Two 6001 ball bearings (12 × 28 × 8 mm) carry a belt-driven shaft in a robot's wrist drive. A sleeve, 28 mm long to ±0.02 mm and 24 mm in the bore, keeps their outer rings apart. This part does the same for the inner rings.

It sits on the 12 mm shaft. The inner rings' shoulders are 17 mm across, and it must not touch the seals outside them. An M6 screw in the shaft's end clamps rings and spacer in one stack, with up to 8 kN.

The shaft must have no end play once that screw is tight, because play would show at the gripper. The bearings must not be crushed either. Clean, dry surroundings inside a closed arm; 1,500 a year.

Length is what matters here, and it is matched to each pair of bearings. An ordinary 6001 has 0.003 to 0.018 mm of radial play, which lets the shaft move some 0.05 to 0.12 mm endwise. A spacer of one fixed length, 0.02 mm less than the outer sleeve, would leave 0.03 to 0.10 mm of that. Held to ±0.02 mm, like the sleeve, it could even come out 0.02 mm the longer and take up no play at all.

So the spacer is turned to 28.1 mm and ground to its pair. The pair's inner rings are pressed together over their sleeve with 50 N, the height over both rings is measured, and their two widths are taken off: that leaves the gap between them. Both faces of the spacer are ground until it is as long as that gap or up to 0.005 mm less. The 50 N springs the rings some 0.01 to 0.03 mm past their play, so spacers come out at about 27.84 to 27.94 mm; the model draws 27.9 mm. Bearings, sleeve and spacer stay together as a set, each the same way round.

Tightening the end screw then draws the inner rings together past all their play. At 8 kN the spacer itself gives another 0.013 mm, which brings the preload to some 150 to 300 N by calculation. That is at most about an eighth of a 6001's static rating of 2.36 kN, so the bearings are not crushed. Play and preload are still to be tested, on pairs with the least and the most play.

Two neighbours must suit. The shaft's designer is asked for a journal of 11.983 to 11.994 mm (12 g6), on which the inner rings slide: a tight one would swell them and raise the preload. The housing's designer is asked to fix the outer rings with retaining compound that hardens after the end screw is tight. The housing is 44 mm deep to ±0.05 mm, and each bearing may be 0.12 mm under its 8 mm, so a loose pair could slide up to 0.31 mm and take the shaft with it. Only with both changes is the need for no end play met.

The outside is 16 mm, within the 17 mm shoulder and clear of the seals. The bore is 12.2 mm, so the shaft does not steer it and its faces lie flat on the rings. With 0.2 mm chamfers the faces keep 66 mm², and 8 kN gives 120 MPa, well within a drawn free-cutting steel.

It is turned from 11SMnPb30 bar, which cuts cleanly, with 0.3 mm chamfers, of which the grinding leaves some 0.2 mm. It is blackened before it is ground; its bare faces, lightly oiled, will not rust in a clean, dry arm.

The model, in CadQuery:

```python
"""Inner bearing spacer."""

import cadquery as cq

TAKE_UP = 0.1  # how far the inner rings are drawn together, for a middling pair of bearings
BEARING, BEARING_GAP = (12, 28, 8), 28  # two 6001, and the length of the sleeve between their outer rings


def ring(bore, outside, length, size):
    """A plain ring standing on XY, with the edges of both ends chamfered."""
    return (
        cq.Workplane("XY")
        .circle(outside / 2)
        .circle(bore / 2)
        .extrude(length)
        .faces("<Z or >Z")
        .edges()
        .chamfer(size)
    )


result = ring(BEARING[0] + 0.2, 16, BEARING_GAP - TAKE_UP, 0.2)  # as ground; it is turned to 28.1 mm, and each is ground to its own pair's gap
```
